At the front of a robot's wrist, this cap clamps the outer ring of the tool bearing and holds the oil seal. Heights are from the front face of the wrist's nose.

- Nose: 79 mm across, with a flat 38 mm from the axis that nothing may pass. Twelve M3 × 20 screws on a 72 mm circle, from 15°, run through you and the nose's 12 mm into the wrist.
- Bearing: crossed roller, 50 × 66 × 8. It stands 1 mm proud of the nose. Its outer ring begins at 58.3 mm; the inner one turns and must stay free. The outer ring must be held without play.
- Seal: 55 × 63 × 5, front flush at 7 mm.

The tool can tilt the bearing with 56 N m. The wrist is hosed with coolant and must meet IP67. We make 500 a year.

Only 1.5 mm of metal is left between the seal's bore and the screw heads, and the cap must spring without yielding. So it is C45, turned from hollow bar, notched on the mill and nickel plated against coolant.

The outside is 76 mm, level with the nose's flat. From behind, a 66 mm recess takes the proud part of the bearing. A lip with a 60 mm bore presses on the outer ring and stays clear of the inner one. In front of it the seal sits in a 63 mm bore, 5 mm deep.

The cap is faced to suit each bearing, so that it stops 0.02 mm short of the nose. The screws pull that gap shut, and the spring clamps the ring. At 56 N m the worst screw gains 4 × 56 / (12 × 0.072) = 259 N, little for an M3.

On this circle the screws lie near the edge, so their slots open outward, with 3 mm of steel under the heads. Between the slots and the bearing's recess only 1 mm of the rear face is left, and bare metal there would let coolant in. So the cap is put on the nose with liquid sealant all round that face.

The model, in CadQuery:

```python
"""Seal cap."""

import cadquery as cq

LEAD = 0.5  # lead-in chamfers
THIN_LEAD = 0.3  # lead-in chamfers on the thin steps of the bore
SLIP = 0.04
NIP = 0.02
CLEAR = {3: 3.4, 4: 4.5, 5: 5.5, 6: 6.6, 8: 9}

J6_SEAL = (55, 63, 5)
J6_BEARING = (50, 66, 8)
NOSE_X = 71
CAP_X = 78
CAP_D, CAP_PCD, CAP_SCREWS, CAP_SEAT = 76, 72, 12, 74
J6_BEARING_X = 64


def notches(body_plane, d, depth):
    """Round-ended slots from each screw's spot outward, for a screw or its head."""
    reach = 1.5 * d
    return (
        body_plane
        .polarArray(CAP_PCD / 2 + reach / 2, 15, 360, CAP_SCREWS)
        .slot2D(reach + d, d)
        .extrude(depth)
    )


CAP_L, J6_FRONT_X = CAP_X - NOSE_X, J6_BEARING_X + J6_BEARING[2]

cap_r = CAP_D / 2
bearing_r, bearing_end = (J6_BEARING[1] + SLIP) / 2, J6_FRONT_X - NOSE_X
lip_r, lip_end = (J6_SEAL[1] - 3) / 2, CAP_L - J6_SEAL[2]
seal_r = J6_SEAL[1] / 2

# The section as points (radius, z), with a lead-in on each edge that stands out
section = [
    # outside
    (cap_r - LEAD, NIP),
    (cap_r, NIP + LEAD),
    (cap_r, CAP_L - LEAD),
    (cap_r - LEAD, CAP_L),
    # seal's bore
    (seal_r + LEAD, CAP_L),
    (seal_r, CAP_L - LEAD),
    (seal_r, lip_end),
    # lip between the seal and the bearing
    (lip_r + THIN_LEAD, lip_end),
    (lip_r, lip_end - THIN_LEAD),
    (lip_r, bearing_end + THIN_LEAD),
    (lip_r + THIN_LEAD, bearing_end),
    # bearing's bore
    (bearing_r, bearing_end),
    (bearing_r, NIP + THIN_LEAD),
    (bearing_r + THIN_LEAD, NIP),
]

seat = CAP_SEAT - NOSE_X
heads = notches(cq.Workplane("XY").workplane(offset=seat), 6, CAP_L)
screws = notches(cq.Workplane("XY").workplane(offset=seat + 0.3), CLEAR[3], -(seat + 0.4))

result = (
    cq.Workplane("XZ")
    .polyline(section)
    .close()
    .revolve(360, (0, 0, 0), (0, 1, 0))
    .cut(heads)
    .cut(screws)
)
```
